- Keeps 40 mm table tennis balls under one corner of the table and hands them out one at a time at the end edge.
- Datum: the corner of the board. "In" is from the end edge, "along" is from the side edge.
- The box hangs below rails that are 30 mm deep. Two 4.2 mm wood screws go up into the board at 80 mm in, 62 and 165 mm along.
- A corner guard takes up the first 32 mm both ways from the datum and reaches below the rails.
- A table leg begins 140 mm in.
- The table's half is stored upright with this end on top, and the balls should stay inside.
- Load: only the balls and the odd knock.
- Players take balls by feel, without bending down to look.
- Two per table: 40,000 a year, for dry rooms.

Balls should come to the hand, so the floor does the work. It falls 2.5° from both sides to a gutter, and along the gutter to a mouth in the end wall. The mouth is 42 mm across, with notches 66 mm wide overall for finger and thumb. A 3.5 mm sill and a 20 mm hole in the floor stop the first ball, which sinks 2.7 mm into the hole. A finger can push it up from below.

The box is a PP moulding with 2.5 mm walls, 135 x 246 mm and 52 mm deep. It needs no lid: the board closes it above, and the 30 mm gap under the board is too low for a ball.

Two hollow towers rise 30 mm past the rim to the board. The screws clamp them there, and the thin walls carry no clamping load. The corner has a 33 mm notch for the guard. The side walls reach down past the sloping floor, which stays an even wall.

The part in CadQuery (millimetres):

```python
"""Ball box.

The origin is straight below the board's corner, at the underside of the rails (APRON), 30 mm under the board.
X runs in from the end edge, -Y along from the side edge, and Z up.
"""

from math import radians, tan
import cadquery as cq

APRON = {"type": "box", "w": 30, "h": 15, "wall": 1, "r": 2}
CORNER = 31.5
BOX_L, BOX_W, BOX_H, MOUTH_Y, MOUTH_D, FINGER_SPAN, FINGER_W = 135, 247, 52, 205, 42, 66, 18  # the mouth passes a 40 mm ball
BOX_TOWERS, BOX_FALL, CUP_X, CUP_D = ((80, -62), (80, -165)), 2.5, 18, 20
THIN_WALL, WALL = 2.5, 3
SCREW_CLEAR = 4.6
X = cq.Vector(1, 0, 0)
Y = cq.Vector(0, 1, 0)


def ball_box_plan(inset):
    """The tray under the aprons, from the board's corner, with a notch for the tall guard."""
    notch = CORNER + 1.5
    left, right = inset, BOX_L - inset
    front, back = inset - BOX_W, -1 - inset
    return [
        (left, front),
        (right, front),
        (right, back),
        (notch + inset, back),
        (notch + inset, -notch - inset),
        (left, -notch - inset),
    ]


def ball_box_body(inset=0):
    depth = BOX_H - inset
    return (
        cq.Workplane("XY")
        .polyline(ball_box_plan(inset)).close()
        .workplane(offset=-depth)
        .polyline(ball_box_plan(inset + depth * tan(radians(1)))).close()
        .loft(ruled=True)
        .faces("<Z").edges(">X").chamfer(35 - 0.6 * inset)
        .faces("<Z").edges("<Y").fillet(24 - inset)
    )


def ball_box_towers(inset=0):
    """Hollow screw towers, from the tray's floor up to the board."""
    return (
        cq.Workplane("XY", origin=(0, 0, -BOX_H))
        .pushPoints(BOX_TOWERS)
        .circle(9 - inset)
        .extrude(BOX_H + APRON["w"] - inset, taper=1)
    )


def under_ball_floor(lift):
    """All that lies under the floor, which falls from both sides to a gutter, and along this to the mouth."""
    fall = tan(radians(BOX_FALL))
    profile = (
        cq.Workplane("YZ", origin=(0, -MOUTH_Y, lift - BOX_H))
        .polyline([(-BOX_W, BOX_W * fall), (-BOX_W, -20), (BOX_W, -20), (BOX_W, BOX_W * fall), (0, 0)])
        .close()
        .val()
    )
    under = cq.Solid.extrudeLinear(profile, [], cq.Vector(1, 0, fall) * (2 * BOX_L))
    return cq.Workplane(obj=under)


def ball_box_hollow():
    """The floor is an even wall, and the sides reach down past it."""
    return (
        cq.Workplane("XY", origin=(0, 0, -BOX_H))
        .polyline(ball_box_plan(THIN_WALL + 0.5)).close()
        .extrude(BOX_H / 2, taper=1)
        .intersect(under_ball_floor(0))
    )


MOUTH = cq.Plane(origin=(0, -MOUTH_Y, -BOX_H / 2 + 1), xDir=Y, normal=-X)


def ball_box_mouth():
    """A round mouth over a sill, with room for finger and thumb beside the ball."""
    ball = cq.Workplane(MOUTH).workplane(offset=-4).circle(MOUTH_D / 2).extrude(7)
    fingers = cq.Workplane(MOUTH).workplane(offset=-4).slot2D(FINGER_SPAN, FINGER_W).extrude(7)
    return ball.union(fingers)


box = (
    ball_box_body()
    .union(cq.Workplane(MOUTH).workplane(offset=-2).circle(MOUTH_D / 2 + WALL).extrude(5))
    .cut(ball_box_body(THIN_WALL).cut(under_ball_floor(THIN_WALL)))
    .union(ball_box_towers())
    .cut(ball_box_towers(THIN_WALL))
    .cut(ball_box_hollow())
    .cut(ball_box_mouth())
)

result = (
    box.copyWorkplane(cq.Workplane("XY", origin=(0, 0, APRON["w"])))
    .pushPoints(BOX_TOWERS)
    .hole(SCREW_CLEAR)
    .pushPoints([(CUP_X, -MOUTH_Y)])  # the first ball rests in it, and a finger lifts it from below
    .hole(CUP_D)
)
```
